The rear strip of the tank's rim also has to roof over some pipework. Measure outward from the rear wall's inner face, and along from the left end wall's inner face. The wall is 19.05 mm thick; the strip is welded on its top, inner edges flush. Inside corners are 3,810 mm apart. End strips, 76.2 mm wide and 19.05 mm thick, meet it there on 45° lines.

Below, at the left, is an outlet flange whose face is 152.4 mm out, and a drain valve that reaches 148 mm out. Cover both, and the first station with its divider, to 1,016 mm along. Elsewhere keep within 80 mm. A pipe hanger with an M6 × 16 screw sits 25.4 mm along and 133.4 mm out. Allow two spare 5 mm holes near the right end of the cover.

Work bars over the stations put up to 500 N on it. Splashes are dilute acid and caustic, up to 60 °C. Twenty a year.

One piece does both jobs: a rim strip 76.2 mm wide that becomes a shelf 152.4 mm wide over the pipework. A separate shelf would need a seam just where a bar can load it.

It is PP, 19.05 mm thick like the end strips, so the mitres fuse and the top is flat. The shelf overhangs the wall by 133 mm. A 500 N load at its edge spreads at 45° and gives 3 × 500 / 19.05² = 4 MPa. At the free end it spreads one way only, and the stress is about 8 MPa. PP at 60 °C yields at some 15 to 20 MPa, so the shelf bears this for the minutes of a rinse, but would creep and could crack under a load left there. A loaded bar that is to stand for long must rest over the wall, not on the overhang.

The shelf ends 1,028.7 mm along, just past the first station. Carrying it to the far end would add 3.7 kg for nothing. Its inside corner has an 8 mm radius, which suits the cutter and avoids a sharp notch.

A strip is sawn to 3,962.4 mm, and the outline, mitres and holes are then milled on a gantry router. The hanger's M6 hole is tapped in the overhang, clear of the wall.

The model, in CadQuery:

```python
"""Rear rim.

The origin is at the middle of the tank, level with the strip's underside. The rear wall's
inner face is at y = 381 and the left end wall's at x = -1905; outward is +y, along is +x.
"""

import cadquery as cq

IN = 25.4
LENGTH = 156 * IN
WIDTH = 39 * IN
INSIDE_W = 30 * IN
PLATE = 0.75 * IN  # base, walls and rim
RIM_W = 3 * IN
SHELF_L = 43.5 * IN  # the rear rim is wider beside station 1
SHELF_R = 8  # inside corner at the shelf's end
INSIDE_L = LENGTH - 2 * RIM_W
SHELF_W = WIDTH - INSIDE_W - RIM_W
TROUGH_W = 2 * IN
OUTLET_WEIR_X = -INSIDE_L / 2 + TROUGH_W
OUTLET_X = OUTLET_WEIR_X - TROUGH_W / 2
FLANGE_Y = INSIDE_W / 2 + SHELF_W  # its face is flush with the shelf's edge
RIM_SCREW = 6
HANGER_AT = (OUTLET_X, FLANGE_Y - 0.75 * IN)
SPARE_HOLE = 5  # two spare holes at the shelf's end
SPARE_AT = [(-LENGTH / 2 + SHELF_L - 1.5 * IN, INSIDE_W / 2 + y) for y in (1 * IN, 4.5 * IN)]
RIM_X, RIM_Y = INSIDE_L / 2, INSIDE_W / 2
SHELF_CORNER = (-LENGTH / 2 + SHELF_L, RIM_Y + RIM_W)
REAR_RIM = [(-RIM_X, RIM_Y), (RIM_X, RIM_Y), (RIM_X + RIM_W, RIM_Y + RIM_W), SHELF_CORNER,
            (SHELF_CORNER[0], FLANGE_Y), (-RIM_X - RIM_W, FLANGE_Y), (-RIM_X - RIM_W, RIM_Y + RIM_W)]


rim = (
    cq.Workplane("XY")
    .polyline(REAR_RIM)
    .close()
    .extrude(PLATE)
    .edges("|Z")
    .edges(cq.selectors.NearestToPointSelector((*SHELF_CORNER, PLATE / 2)))
    .fillet(SHELF_R)
)
rim = (
    rim.faces(">Z")
    .workplane(origin=(0, 0, 0))
    .pushPoints([HANGER_AT])
    .hole(RIM_SCREW)  # M6
)
rim = (
    rim.faces(">Z")
    .workplane(origin=(0, 0, 0))
    .pushPoints(SPARE_AT)
    .hole(SPARE_HOLE)
)

result = rim
```
